- Leans forward over a flail mower's head and pushes tall growth down ahead of it.
- Datum: the plane of its two feet. The feet stand in round sockets of 23.2 mm bore, 82 mm deep, with axes 1234.6 mm apart.
- Two M8 screws in each socket clamp it, 22 and 62 mm above the datum.
- Two straight cross bars, 22.2 mm in diameter, join its legs at 118 and 218 mm.
- It must reach at least 280 mm above the datum.
- Load: a 300 N push at the middle of its top, square to its plane.
- Scraped by stems, wet. It has to come out for transport and service.
- 300 a year.

The load case that decides is a stem caught at mid-span. If the top tube had to carry 300 N alone over 1235 mm, it would see 93 N m. On a 22.2 × 1.9 mm tube, with a section modulus of 569 mm³, that is 163 MPa. S355 gives that a factor of about two, where mild steel would leave 1.4. The cross bars help, but I do not count on them.

The diameter also suits the sockets, with 1 mm of play for the clamp screws to take up, and it matches the bars.

The hoop is one bent tube, 322 mm high on its centre line, so it slides in and out as a whole. The bends have a 60 mm centre-line radius. They leave the legs straight up to 262 mm, well above the upper bar, so both bars meet straight tube. The ends are cut square and lie level with the sockets' lower ends.

The model, in FreeCAD:

```python
"""Rail hoop."""

import math

import FreeCAD as App
import Part
from FreeCAD import Vector

HEAD_X = 603
RAIL_D = 22.225
RAIL_WALL = 1.9
RAIL_BEND = 60
RAIL_HEIGHT = 322
SOCKET_D = 28.575
RAIL_HALF = HEAD_X + SOCKET_D / 2
RAIL_PATH = [
    Vector(-RAIL_HALF, 0, 0),
    Vector(-RAIL_HALF, RAIL_HEIGHT, 0),
    Vector(RAIL_HALF, RAIL_HEIGHT, 0),
    Vector(RAIL_HALF, 0, 0),
]
points = RAIL_PATH
d = RAIL_D
radius = RAIL_BEND
wall = RAIL_WALL

# Distance from a corner to the middle of its bend, along x and y
k = radius * (1 - math.cos(math.radians(45)))

left_start = points[1] + Vector(0, -radius, 0)
left_mid = points[1] + Vector(k, -k, 0)
left_end = points[1] + Vector(radius, 0, 0)
right_start = points[2] + Vector(-radius, 0, 0)
right_mid = points[2] + Vector(-k, -k, 0)
right_end = points[2] + Vector(0, -radius, 0)

path = Part.Wire([
    Part.LineSegment(points[0], left_start).toShape(),
    Part.Arc(left_start, left_mid, left_end).toShape(),
    Part.LineSegment(left_end, right_start).toShape(),
    Part.Arc(right_start, right_mid, right_end).toShape(),
    Part.LineSegment(right_end, points[3]).toShape(),
])

outer = Part.Wire(Part.makeCircle(d / 2, points[0], points[1] - points[0]))
inner = Part.Wire(Part.makeCircle(d / 2 - wall, points[0], points[1] - points[0]))

bent = path.makePipeShell([outer], True, False).cut(
    path.makePipeShell([inner], True, False)
)

result = bent
Part.show(result)
```
